A sprung wheel unit rocks 5 degrees each way on a fixed axle, in a dry hall. Distances count outward from the inner face of the inner bracket. The brackets have 20 mm reamed holes and lie at 0 to 10 and 130.4 to 140.4. Two dry-running bushes of 20 mm bore, in the rocking part, lie at 10.4 to 31.9 and 108.5 to 130. The outer bush presses with up to 2.2 kN, the inner with 1.3 kN. Outside the brackets is a wall with a 21 mm hole, its outer face at 143, against which a 3 mm plate will hold the axle by an M8 x 16 screw. The axle must go in and come out from outside, with the unit in place. 600 a year.

The bushes need a hard, smooth surface, so I start from hardened shaft steel, cut it to length, face and tap it, and grind it to 19.95 mm. That leaves 0.05 mm in a 20 mm bore.

It is a plain cylinder, so it slides through the wall and both brackets from outside. It runs from 2 mm inside the inner bracket to the wall's outer face, 145 mm in all. The holding plate therefore bears on wall and axle together.

The outer bush sits close to its bracket, which keeps bending low. The bracket's reaction is about 2.1 kN, 16 mm from the bush's middle: 2,100 x 16 / (π x 20³ / 32) = 43 MPa.

The outer end has an M8 thread 16 mm deep; the screw uses 13 of it. The same thread takes a puller screw when the axle has to come out. Both ends have 1 mm chamfers to find the bushes and the second bracket.

The part in CadQuery (millimetres):

```python
"""Pivot axle. Its z runs outward, and the inner face of the inner bracket lies at z = 220."""

import cadquery as cq

PITCH = {3: 0.5, 4: 0.7, 5: 0.8, 6: 1, 8: 1.25, 12: 1.75, 16: 2}  # ISO 261 coarse
RUN = 0.05  # what a shaft is under its bush or bore
WELD_GAP = 0.1
EDGE = 0.5  # lead-in chamfer
WIDTH = 750
TUB_INSET = 12  # from half of WIDTH in to the wall's outer face
TUB_HALF = WIDTH / 2 - TUB_INSET
WALL = 2.5
INSIDE = TUB_HALF - WALL - WELD_GAP
PIVOT_D = 20
BRACKET_T = 10
BRACKET_Y = (220, INSIDE - BRACKET_T)
PIVOT_END = BRACKET_Y[0] - 2
PIVOT_TAP = 16


def pilot_depth(m, depth):
    return depth + 3 * PITCH[m]


def tapped(body, m, depth):
    """Blind tapped hole in the middle of the top face."""
    return (
        body.faces(">Z").workplane()
        .hole(m, depth)
        .faces(">Z").workplane()
        .hole(round(m - PITCH[m], 1), pilot_depth(m, depth))
    )


axle = (
    cq.Workplane("XY", origin=(0, 0, PIVOT_END))
    .circle((PIVOT_D - RUN) / 2)
    .extrude(TUB_HALF - PIVOT_END)
    .edges("%CIRCLE")
    .chamfer(2 * EDGE)
)
axle = tapped(axle, 8, PIVOT_TAP)

result = axle
```
